- Job: close the front of a dicing spindle and form the fixed half of a non-touching seal round its flinger.
- Datum: front face of the thrust plate behind it, a 51 mm round cut flat 22.5 mm below the shaft; distances run forward.
- A bearing hub, 28.97 mm across, stands 1 mm out of that face, true to the shaft.
- The flinger turns at 60,000 rpm. Its rim, 25.4 mm across, ends at 1.5 mm; its hub, 19 mm across, ends at 5 mm.
- The blade mount's 38 mm flange turns at 6 mm.
- Four M3 screws, 20 mm long, at 22.5 mm radius on the diagonals, reach threads that begin 13 mm behind the datum.
- Spray and silicon slurry outside; spent bearing air flows out through the seal.
- Quantity: 300 a year.

The seal works only if its gap stays open all round, so the cover has to centre on the bearing hub and not on its screws. A 29 mm recess in the back does that, 0.3 mm deeper than the hub is long, so the cover seats on the plate.

The lip has a 19.6 mm bore, leaving 0.3 mm round the flinger's hub, and its inner face stands 0.3 mm off the rim. Outgoing air sweeps this stepped gap.

At 4 mm thick the cover ends 2 mm short of the blade mount. Screw heads sink 3 mm and lie flush, with 1 mm of metal under them and 6 mm of thread engaged. Their seats run out to the edge.

It is turned from stainless 303 for the wet side. So thin a disc is awkward to grip, so its front is finished on a thick blank before the holding stock is faced off and the recess bored.

CAD program (OpenSCAD, mm):

```openscad
/*
Nose cover.

The shaft lies along y, with z up. The origin is on its axis in the cover's front face, and y runs rearward:
the datum, the thrust plate's front face, is at y = 4. TAPER_Y and the stations from BOSS_Y to COVER_Y
are counted from a face 32 mm behind that datum.
*/

$fn = 96;

eps = 0.01;
EDGE = 0.3;
BREAK_THROUGH = 0.5;
M3_CLEAR = 3.4;
M3_BORE = 6.2;
AXIS_H = 22.5;
COVER_T = 4;
PLATE_T = 7.5;
SPACER_T = 5.5;
BOSS_L = 9;
FLANGE_T = 10;
BOSS_Y = -FLANGE_T - BOSS_L;
SPACER_Y = BOSS_Y - SPACER_T;
PLATE_Y = SPACER_Y - PLATE_T;
COVER_Y = PLATE_Y - COVER_T;
THRUST_BORE_D = 26;
THRUST_HUB_D = 29;
THRUST_PILOT_L = 1;  // the outer pad's hub stands proud of its plate, and centres the nose cover round the flinger
NOSE_D = 51;
NOSE_SCREW_R = 22.5;
HEAD_DEPTH = 3;
FLINGER_HUB_D = 19;
FLINGER_HUB_L = 3.5;
SEAL_GAP = 0.3;
TAPER_Y = -37;

// The modules below work with the shaft along z, rearward up, and the underside towards +y.

module cover_outside() {
    r = NOSE_D / 2;
    rotate_extrude()
        polygon([
            [0, 0], [r - EDGE, 0], [r, EDGE],
            [r, COVER_T - EDGE], [r - EDGE, COVER_T], [0, COVER_T]
        ]);
}

// Seal, flinger recess and pilot bore, with a chamfer on every outer corner.
module cover_bore() {
    seal_r = FLINGER_HUB_D / 2 + SEAL_GAP;
    seal_end = TAPER_Y + FLINGER_HUB_L - SEAL_GAP - COVER_Y;
    bore_r = THRUST_BORE_D / 2;
    bore_end = COVER_T - THRUST_PILOT_L - SEAL_GAP;
    hub_r = THRUST_HUB_D / 2;
    rotate_extrude()
        polygon([
            [0, -eps], [seal_r + EDGE, -eps], [seal_r + EDGE, 0],
            [seal_r, EDGE], [seal_r, seal_end - EDGE], [seal_r + EDGE, seal_end],
            [bore_r, seal_end], [bore_r, bore_end - EDGE], [bore_r + EDGE, bore_end],
            [hub_r, bore_end], [hub_r, COVER_T - EDGE], [hub_r + EDGE, COVER_T],
            [hub_r + EDGE, COVER_T + eps], [0, COVER_T + eps]
        ]);
}

// What lies below the flat that keeps the nose clear of the wafer.
module underside() {
    translate([-NOSE_D / 2 - eps, AXIS_H, -eps])
        cube([NOSE_D + 2 * eps, NOSE_D / 2, COVER_T + 2 * eps]);
}

// Seat for an M3 head that runs out radially.
module open_seat() {
    translate([0, 0, -eps])
        linear_extrude(HEAD_DEPTH + eps)
            hull()
                for (x = [0, M3_BORE])
                    translate([x, 0]) circle(d = M3_BORE);
}

module screw_hole() {
    translate([0, 0, HEAD_DEPTH - eps])
        cylinder(d = M3_CLEAR, h = COVER_T - HEAD_DEPTH + BREAK_THROUGH + eps);
}

module cover() {
    difference() {
        cover_outside();
        cover_bore();
        underside();
        for (i = [0:3])
            rotate([0, 0, 45 + 90 * i])
                translate([NOSE_SCREW_R, 0, 0]) {
                    open_seat();
                    screw_hole();
                }
    }
}

rotate([-90, 0, 0]) cover();
```
